20,000 of these are needed a year, two in each thyristor trigger unit. Each encloses a ring transformer while resin is poured in, and insulates it afterwards. Datum: centre of the open mouth, which rests on the circuit board at z 0; sizes in mm.
- A pinned plate, 17.7 square and 1 thick, carries the wound ring. Its upper face must come to rest at z 5.3 when the cup stands on its head.
- The plate's pins at x ±3.81 and ±6.35 need their wires kept clear.
- The wound ring, 15.8 across, reaches from z 5.8 to 19.6, with resin on all sides.
- Two cups stand side by side at 21 between centres; height available 25.
- Flame-retardant; insulation is tested at 3 kV.

The cup is a thin insulating box that must hold liquid resin, so I injection mould it in one piece from PBT-GF30 V0.

It is 20 square, which leaves 1 mm between neighbours at 21 pitch, and 21.5 high. Walls are 1 mm with 0.5° of draft inside and out. The cavity is 18 square at the mouth. The ring keeps about 1 mm of resin at its sides and 0.9 at the closed end.

Four ribs run from the closed end and stop at z 5.3. With the cup on its head, the plate drops in and rests on their ends with about 0.8 mm of overlap, so its height needs no jig. They stand against the front and rear walls at x ±6.35, beside the round ring, where the square cavity has room to spare. They end above the plate, so the wires on its pins stay clear. The ribs taper away from the closed end and release with the core.

The part in FreeCAD (millimetres):

```python
"""Pulse cup."""

import math

import FreeCAD as App
import Part
from FreeCAD import Vector

ROOT_R = 0.5
PIN_DRAFT = 0.5
CUP_T = 1
RIB_T = 1.1
PULSE_PITCHES = (7.62, 12.7, 15.24)
PULSE_CUP = 20
PULSE_H = 21.5
HEADER_Z = (4.3, 5.3)


def corners(pitch_x, pitch_y):
    """Four places about the origin: front left, front right, rear left, rear right."""
    return [(i * pitch_x / 2, j * pitch_y / 2) for j in (-1, 1) for i in (-1, 1)]


def outline(w, d, z, r=0):
    """Rectangular wire about the z axis, its corners rounded by r."""
    x, y = w / 2 - r, d / 2 - r
    places = [Vector(x, y, z), Vector(-x, y, z), Vector(-x, -y, z), Vector(x, -y, z)]
    if not r:
        return Part.makePolygon(places + places[:1])
    arcs = [Part.makeCircle(r, p, Vector(0, 0, 1), 90 * i, 90 * (i + 1)) for i, p in enumerate(places)]
    edges = []
    for i, arc in enumerate(arcs):
        following = arcs[(i + 1) % 4]
        edges += [arc, Part.makeLine(arc.Vertexes[-1].Point, following.Vertexes[0].Point)]
    return Part.Wire(edges)


def block(w, d, z0, z1, at=(0, 0), r=0, draft=PIN_DRAFT, ease=0):
    """Rectangular pad or pocket, w x d at z0; its sides lean in by the draft, and its far edges are rounded by ease."""
    lean = abs(z1 - z0) * math.tan(math.radians(draft))
    far = outline(w - 2 * lean, d - 2 * lean, z1, r - lean if r else 0)
    solid = Part.makeLoft([outline(w, d, z0, r), far], True, True)
    if ease:
        solid = solid.makeFillet(ease, [e for e in solid.Edges if abs(e.CenterOfMass.z - z1) < 1e-4])
    return solid.translated(Vector(at[0], at[1], 0))


def pulse_room():
    """The inside of the cup; the header rests on the ends of four ribs."""
    inner, roof = PULSE_CUP - 2 * CUP_T, PULSE_H - CUP_T
    room = block(inner, inner, 0, roof, r=1, ease=ROOT_R)
    ribs = [block(RIB_T, 2 * RIB_T, roof, HEADER_Z[1], at) for at in corners(PULSE_PITCHES[1], inner)]
    return room.cut(ribs)


cup = block(PULSE_CUP, PULSE_CUP, 0, PULSE_H, r=2, ease=1)
result = cup.cut(pulse_room())
Part.show(result)
```
